On each slide of a transfer machine, inductive switches mark home and both ends of travel. This part rides under the carriage and trips them.

- Switches: inductive, 4 mm range on steel, 12 mm across, facing up, 2 mm below the part, in one line along the travel. Each can be set 5 mm either way.
- Carriage: two holes for M6 screws, put in from above, 35 and 60 mm to the side of the switch line.
- After tripping an end switch the slide may run on 102 mm, until its buffers are pressed in. The switch must stay covered all that way.
- Dry hall, some grease.
- 60 a year.

The run-on sets the length. If the part were shorter than 102 mm, the end switch would clear again while the slide was still on its buffers, and the control would think all was well. I make the bar 120 mm long, which leaves 18 mm in hand, and 30 mm wide over a 12 mm switch.

A 30 mm stem reaches sideways to the two screws, so the part is a T. The screws come from above, so the stem is tapped M6 and needs no nuts. A thickness of 12 mm gives two diameters of thread.

Inductive switches sense any metal, but aluminium would cut their 4 mm range to less than half, too little for the 2 mm gap. Mild steel S235 gives the full range. It is laser-cut, tapped in a jig, tumbled and blackened.

The model, in FreeCAD:

```python
"""Flag. The switches pass under the origin, along x."""

import FreeCAD as App
import Part
from FreeCAD import Vector


def grid(xs, ys):
    return [(x, y) for x in xs for y in ys]


FLAG = (120, 90, 12)
FLAG_W = 30
FLAG_SCREWS = (35, 60)


def holes(points, z, d, depth):
    return [Part.makeCylinder(d / 2, depth, Vector(x, y, z), Vector(0, 0, -1))
            for x, y in points]


bar = Part.makeBox(FLAG[0], FLAG_W, FLAG[2], Vector(-FLAG[0] / 2, -FLAG_W / 2, 0))
stem = Part.makeBox(FLAG_W, FLAG[1], FLAG[2], Vector(-FLAG_W / 2, FLAG_W / 2 - FLAG[1], 0))
part = bar.fuse(stem).removeSplitter()
part = part.makeFillet(2, [e for e in part.Edges if e.BoundBox.ZLength > FLAG[2] / 2])
part = part.cut(holes(grid([0], [-s for s in FLAG_SCREWS]), FLAG[2], 6, FLAG[2]))

result = part
Part.show(result)
```
